Design the rotor that six swinging vanes hang on, in the water motor of a pool cleaner. It turns at 510 rpm on a fixed 6 mm steel shaft, in pool water with grit. Torque is 0.1 N m, and 0.25 N m stalled.

Positions are from the chamber's middle, right positive. The chamber's walls stand from 24 to 26.5 mm on both sides, with 14.9 mm holes that should leak little. The chamber parts at the shaft's level, so the rotor is laid into half holes.

Each vane is 46.2 mm wide, with a blade 2.1 mm thick and an oval root bead of 5.3 × 4.4 mm. It pivots 17.5 mm from the axis. Its chord trails the spoke by 37° when open and 83° when folded.

On the right the rotor drives a 24-tooth gear, module 1.2, 21.6 mm away, from 29 to 41 mm; a fixed face stands at 42. On the left it drives a 35-tooth gear, also module 1.2, 27.6 mm away, from -34.5 to -39.5; another gear on the rotor's own shaft begins at -40.5. We build 60,000 a year.

One acetal moulding does all three jobs: it holds the vanes and carries a pinion at each end. The centre distances fix 12 teeth on the right and 11 on the left. At stall the right pinion's tooth takes 0.25 / 0.0072 = 35 N.

Six C-shaped sockets, 5.7 mm inside with 2.1 mm walls, take the beads endwise. Their mouths let the blades swing 46° and stop them at both ends.

Between sockets and pinions the body narrows to smooth necks of 14 mm, which leave 0.45 mm in the wall holes. Thin slides in the mould form them.

The bore runs on three straight lands with 0.25 mm of play on the diameter. Between them are flutes, through which grit can leave. The mould parts across the middle, so sockets and pinions taper toward both ends. The ends stop 0.3 mm from the fixed face and 0.2 mm from the next gear.

CAD program (FreeCAD, mm):

```python
"""Turbine hub. Six sockets for the vanes, a pinion for travel on the right and one for steering on the left. z runs along the shaft, from the chamber's middle to the right.

Two smooth necks close the holes in the chamber's walls. It runs on three straight lands of its whole length, and grit leaves by the flutes between them."""

import math
import FreeCAD as App
import Part
from FreeCAD import Vector

DRAFT = 0.6
PLAY = 0.3
PRESS = 0.03
LEAD_IN = 0.5
MODULE = 1.2
TURBINE_TEETH = 12
SHIFT = 0.3
SMALL_TEETH = 11
TRAIN_X = 29
STACK_X = 34.5
STACK_PITCH = 6
SHAFT_D = 6
GEAR_BORE_R = (SHAFT_D + 0.25) / 2
TUNNEL_X = 42
VANES, VANE_W, SOCKET_CIRCLE_R, SOCKET_R, SOCKET_WALL, ROTOR_R = 6, 46.2, 17.5, 2.85, 2.1, 7.4
VANE_CHORD = 27
VANE_SAG = 6.5
VANE_T = 2.1
VANE_BOW = math.degrees(2 * math.atan(2 * VANE_SAG / VANE_CHORD))
VANE_REST, VANE_FOLD, VANE_OPEN = -75, -8, 38  # the chord's angle to its spoke, and its swing from there
HUB_NECK_R, HUB_NECK_X = 7, TRAIN_X - 1.5  # the necks are thinner than the pinions, for an even wall


def polar(r, degrees, centre=Vector(0, 0, 0)):
    return centre + Vector(r * math.cos(math.radians(degrees)), r * math.sin(math.radians(degrees)), 0)


def lean(depth, draft=DRAFT):
    return depth * math.tan(math.radians(draft))


def outline(*points):
    return Part.Face(Part.makePolygon([*points, points[0]]))


def cone(r, depth, draft=DRAFT, centre=Vector(0, 0, 0)):
    """A round post whose wall leans in by the draft on the way up; a negative draft widens it."""
    return Part.makeCone(r, r - lean(depth, draft), depth, centre)


def turned(shape, degrees):
    return shape.rotated(Vector(0, 0, 0), Vector(0, 0, 1), degrees)


def ring_of(shape, count, first=0):
    return [turned(shape, first + 360 * k / count) for k in range(count)]


def small_gear(teeth, depth, top=0.8, root=1.25, backlash=0.24, grow=0.0):
    """Involute teeth of 20 degrees, the first on +x, with rounded roots; grow moves the whole outline outward."""
    pitch, angle = MODULE * teeth / 2, math.radians(20)
    base, tip_r, root_r = pitch * math.cos(angle), pitch + MODULE * (top + SHIFT) + grow, pitch - MODULE * (root - SHIFT) + grow
    thick = MODULE * (math.pi / 2 + 2 * SHIFT * math.tan(angle)) - backlash / 2 + 2 * grow / math.cos(angle)

    def flank(r):
        roll = math.acos(min(base / r, 1))
        return math.degrees(thick / 2 / pitch + math.tan(angle) - angle - math.tan(roll) + roll)

    foot_r = root_r + MODULE / 5
    gap = 180 / teeth
    side = Part.Circle(*[polar(r, flank(r)) for r in (foot_r, (foot_r + tip_r) / 2, tip_r)])
    groove = Part.Circle(polar(foot_r, flank(foot_r)), polar(root_r, gap), polar(foot_r, 2 * gap - flank(foot_r)))

    # a tooth lies inside both of its flanks' cones and under its flat tip
    tip = polar(tip_r, flank(tip_r)).x
    block = outline(
        Vector(0, -pitch, 0), Vector(tip, -pitch, 0), Vector(tip - lean(depth), -pitch, depth), Vector(0, -pitch, depth)
    ).extrude(Vector(0, 2 * pitch, 0))
    near = cone(side.Radius, depth, centre=side.Center)
    far = cone(side.Radius, depth, centre=Vector(side.Center.x, -side.Center.y, 0))
    tooth = near.common(far).common(block)

    # the core's rim meets the flanks just inside the root grooves, so that none of it shows
    way = (groove.Center - side.Center).normalize()
    low_r, high_r = [(side.Center + way * (side.Radius - d)).Length for d in (0, lean(depth))]
    core = Part.makeCone(low_r, high_r, depth)
    core = core.cut(ring_of(cone(groove.Radius, depth, -DRAFT, groove.Center), teeth))
    return core.multiFuse(ring_of(tooth, teeth))


def bearing_reliefs(r, length, lands=3, land_angle=76):
    """The drafted reliefs between a bore's straight lands, which let the mould's core out, and the chamfer at the mouth."""
    wide, half = r + 0.25 + lean(length), (360 / lands - land_angle) / 2
    shift = Vector(lean(length) / math.sin(math.radians(half)), 0, 0)
    wedge = outline(shift, polar(2 * wide, -half, shift), polar(2 * wide, half, shift)).extrude(Vector(0, 0, length) - shift)
    # the cone's seam is turned away from the relief
    relief = turned(cone(wide - lean(length), length, -DRAFT), 180).common(wedge)
    depth = 3 * LEAD_IN
    lead_in = cone(wide + 0.15 - depth, depth, -45, Vector(0, 0, length - depth))
    return ring_of(relief, lands, 30) + [lead_in]


def socket_mouth(first, last, half, depth, reach=8):
    """The opening of a C socket in which a plate 2 x half thick swings from the first angle to the last."""
    a, b = polar(half, first - 90), polar(half, last + 90)
    middle = (first + last) / 2
    face = outline(a, polar(reach, first, a), polar(2 * reach, middle), polar(reach, last, b), b)
    back = lean(depth) / math.sin(math.radians((last - first) / 2))
    return face.extrude(polar(back, middle + 180, Vector(0, 0, depth)))


root, half = VANE_REST + VANE_BOW - 7, VANE_W / 2

# one half of a socket, from the mould's parting up
web_x, web_y = 4 - SOCKET_CIRCLE_R, 1.3
web = outline(
    Vector(web_x, -web_y, 0), Vector(web_x, web_y, 0),
    Vector(web_x, web_y - lean(half), half), Vector(web_x, lean(half) - web_y, half),
).extrude(Vector(-SOCKET_R - web_x, 0, 0))
socket = cone(SOCKET_R + SOCKET_WALL, half).fuse(web)
socket = socket.cut([
    cone(SOCKET_R, half, -DRAFT),
    socket_mouth(root + VANE_FOLD, root + VANE_OPEN, VANE_T / 2 + 0.1, half),
])
sockets = ring_of(socket.translated(Vector(SOCKET_CIRCLE_R, 0, 0)), VANES)

neck = Part.makeCylinder(ROTOR_R + 3, HUB_NECK_X - half, Vector(0, 0, half))
neck = neck.cut(Part.makeCylinder(HUB_NECK_R, HUB_NECK_X - half, Vector(0, 0, half)))


def hub_side(teeth, length, fill):
    """The hub from the mould's parting up to one end, its bore still without the lands."""
    body = cone(ROTOR_R, fill)  # fills the teeth's roots as far as the gears
    body = body.multiFuse(sockets + [small_gear(teeth, length, grow=0.12 + lean(half))])
    return body.cut([neck] + bearing_reliefs(GEAR_BORE_R + PRESS, length, land_angle=56))


right, left = TUNNEL_X - PLAY, STACK_X + STACK_PITCH - 0.2
travel = hub_side(TURBINE_TEETH, right, HUB_NECK_X)
steering = hub_side(SMALL_TEETH, left, STACK_X - 1.5).mirror(Vector(0, 0, 0), Vector(0, 0, 1))
bore = turned(Part.makeCylinder(GEAR_BORE_R, left + right, Vector(0, 0, -left)), 30)
hub = travel.fuse(steering).cut(bore)

result = hub.removeSplitter()
Part.show(result)
```
